A double-acting air cylinder of 25 mm bore needs this piston, which moves 4.3 mm at up to 0.7 MPa and carries a magnet for outside switches. From its rear stop face, the parallel bore begins 3.5 mm ahead and the end wall lies 13.2 mm ahead, and a 7.96 mm rod ends 4.5 mm ahead, tapped for an M4 × 8 cap screw whose head may stand 2.7 mm behind the face. It also carries a 21.5 × 2 mm O-ring, a 4 × 1 mm O-ring round the screw, a split magnet ring 24.4 × 18 × 2 mm and a soft stop ring 1.5 mm thick and 14.4 mm across; 2,000 a year are wanted.

Low mass and clean grooves point to 6061-T6, turned with socket, skirt and grooves in one chucking, then faced behind. The piston is 24.9 mm across and 8.4 mm long. With 0.5 mm of the stop ring standing out of its 1 mm recess, that leaves exactly 4.3 mm to the end wall.

The seal groove starts 4.6 mm from the stop face, so the seal is always in the parallel bore. Its 21.5 mm root squeezes the 2 mm cord by 12.5%. The magnet sits behind it, where no sealing surface is needed.

Only a 12 mm boss touches at the rear; it stands 0.5 mm proud, so air reaches the rest of the face. The screw's head is sunk 1.7 mm and stands 2.3 mm out. Under the rod's end a seat 0.8 mm deep squeezes the small O-ring by 20%.

CAD program (CadQuery, mm):

```python
"""Piston. Origin on the rear stop face; +z points ahead, to the end wall."""

import cadquery as cq

EDGE = 0.3  # lead-in and edge break
CIRCLIP_Z = 1.8
CIRCLIP_T = 1.2
CAP_Z = CIRCLIP_Z + CIRCLIP_T
CAP_T = 3.8
CAP_FACE_Z = CAP_Z + CAP_T
BORE_D = 25
BORE_END_Z = 20
ROD_SEAL = (8, 1.5)  # bore and cord
STROKE = 4.3
WEDGE_Z = 26.3
ROD_D = ROD_SEAL[0] - 0.04
ROD_L = 15
PISTON_D = BORE_D - 0.1
PISTON_STOP = (12, 0.5)  # diameter and height
PISTON_RIM = 0.8  # behind the magnet
PISTON_LAND = 1.2  # ahead of the seal
PISTON_SEAL = (21.5, 2)
PISTON_GROOVE = (PISTON_SEAL[0], 2.6)  # root diameter and width
MAGNET = (24.4, 18, 2)  # outside, inside, width
MAGNET_PLAY = 0.2
MAGNET_GROOVE_W = MAGNET[2] + MAGNET_PLAY
SOCKET_D = ROD_D + 0.04
BOLT_SEAT = (7.5, 1.7)  # counterbore and its depth
BOLT_CLEAR_D = 4.3
BOLT_SEAL_SEAT = (6.4, 0.8)
BUMPER = (14, 9, 1.5)  # outside, inside, thickness
BUMPER_SINK = 1
PISTON_L = BORE_END_Z - STROKE - BUMPER[2] + BUMPER_SINK - CAP_FACE_Z
SOCKET_Z = WEDGE_Z - ROD_L - CAP_FACE_Z
MAGNET_Z = PISTON_STOP[1] + PISTON_RIM
PISTON_GROOVE_Z = PISTON_L - PISTON_LAND - PISTON_GROOVE[1]

# Stop, and skirt with the grooves of magnet and seal
stop_r, rear, r = PISTON_STOP[0] / 2, PISTON_STOP[1], PISTON_D / 2
piston = (
    cq.Workplane("XZ")
    .polyline([(0, 0), (stop_r, 0), (stop_r, rear), (r - EDGE, rear), (r, rear + EDGE),
               (r, PISTON_L - EDGE), (r - EDGE, PISTON_L), (0, PISTON_L)])
    .close()
    .revolve(360, (0, 0), (0, 1))
)
seal_groove = (
    cq.Workplane("XY", origin=(0, 0, PISTON_GROOVE_Z))
    .circle(r + 1)
    .circle(PISTON_GROOVE[0] / 2)
    .extrude(PISTON_GROOVE[1])
)
magnet_groove = (
    cq.Workplane("XY", origin=(0, 0, MAGNET_Z))
    .circle(r + 1)
    .circle(MAGNET[1] / 2)
    .extrude(MAGNET_GROOVE_W)
)
piston = piston.cut(seal_groove).cut(magnet_groove)

# Bolt seat, bolt seal, socket for the rod and recess for the bumper
floor = PISTON_L - BUMPER_SINK
bore = (
    cq.Workplane("XZ")
    .polyline([(0, 0), (BOLT_SEAT[0] / 2 + EDGE, 0), (BOLT_SEAT[0] / 2, EDGE),
               (BOLT_SEAT[0] / 2, BOLT_SEAT[1]), (BOLT_CLEAR_D / 2, BOLT_SEAT[1]),
               (BOLT_CLEAR_D / 2, SOCKET_Z - BOLT_SEAL_SEAT[1]),
               (BOLT_SEAL_SEAT[0] / 2, SOCKET_Z - BOLT_SEAL_SEAT[1]),
               (BOLT_SEAL_SEAT[0] / 2, SOCKET_Z), (SOCKET_D / 2, SOCKET_Z),
               (SOCKET_D / 2, floor - EDGE), (SOCKET_D / 2 + EDGE, floor),
               (BUMPER[0] / 2, floor), (BUMPER[0] / 2, PISTON_L - EDGE),
               (BUMPER[0] / 2 + EDGE, PISTON_L), (0, PISTON_L)])
    .close()
    .revolve(360, (0, 0), (0, 1))
)

result = piston.cut(bore)
```
